Each side of a hotel robot's base has a rocker that carries a drive wheel and a castor, and this pin is the axis on which it swings 6° each way. The pin passes a steel clevis with cheeks 3 mm thick, 32.8 mm apart inside and reamed to 10 mm, and two polymer bushes of 10 mm bore and 10 mm length in the rocker between them; it can only be put in from the outer side, and on the inner side 26 mm are free beyond the cheek. It carries about 160 N standing, taken as 1,000 N over door sills, near the floor where wet dirt is thrown up, without grease, and must come out for service; 4,000 a year.

A headed pin with a spring clip goes in from one side and comes out again without damage. It is turned from 303 stainless bar in one chucking. The steel cuts freely and needs no coating, which would change the running diameter.

- **Shank:** 9.96 mm, so it slides into 10 mm holes. In double shear it sees 1,000 / (2 x 78) = 6.4 MPa, and each bush 500 / (10 x 10) = 5 MPa.
- **Head:** 14 mm across and 3 mm thick, on the outer side.
- **Length:** the clevis measures 38.8 mm over its cheeks. The clip's groove starts 39.4 mm from the head, which leaves 0.6 mm of play.
- **Groove:** 8 mm in diameter and 1.05 mm wide, for a 1 mm clip. It lies outside the cheek, so the thinnest section carries no shear.
- **Tip:** nearly 3 mm of metal stand beyond the groove, with a chamfer that finds the second bush.

The part in CadQuery (millimetres):

```python
"""Pivot pin."""

import cadquery as cq

THICK = 3
ARM_W = 30
PIVOT_D = 10
CLEVIS_IN = ARM_W + 2.8

PIVOT_GRIP = CLEVIS_IN + 2 * THICK + 0.6
PIVOT_PIN = [
    (0, PIVOT_GRIP + 4),
    (4.2, PIVOT_GRIP + 4),
    (PIVOT_D / 2 - 0.02, PIVOT_GRIP + 3.2),
    (PIVOT_D / 2 - 0.02, 0),
    (7, 0),
    (7, -3),
    (0, -3),
]
CLIP_D, CLIP_GROOVE = 8, 1.05  # DIN 6799

pin = cq.Workplane("XZ").polyline(PIVOT_PIN).close().revolve(360, (0, 0), (0, 1))

groove = (
    cq.Workplane("XY")
    .workplane(offset=PIVOT_GRIP)
    .circle(12 / 2)
    .circle(CLIP_D / 2)
    .extrude(CLIP_GROOVE)
)

result = pin.cut(groove)
```
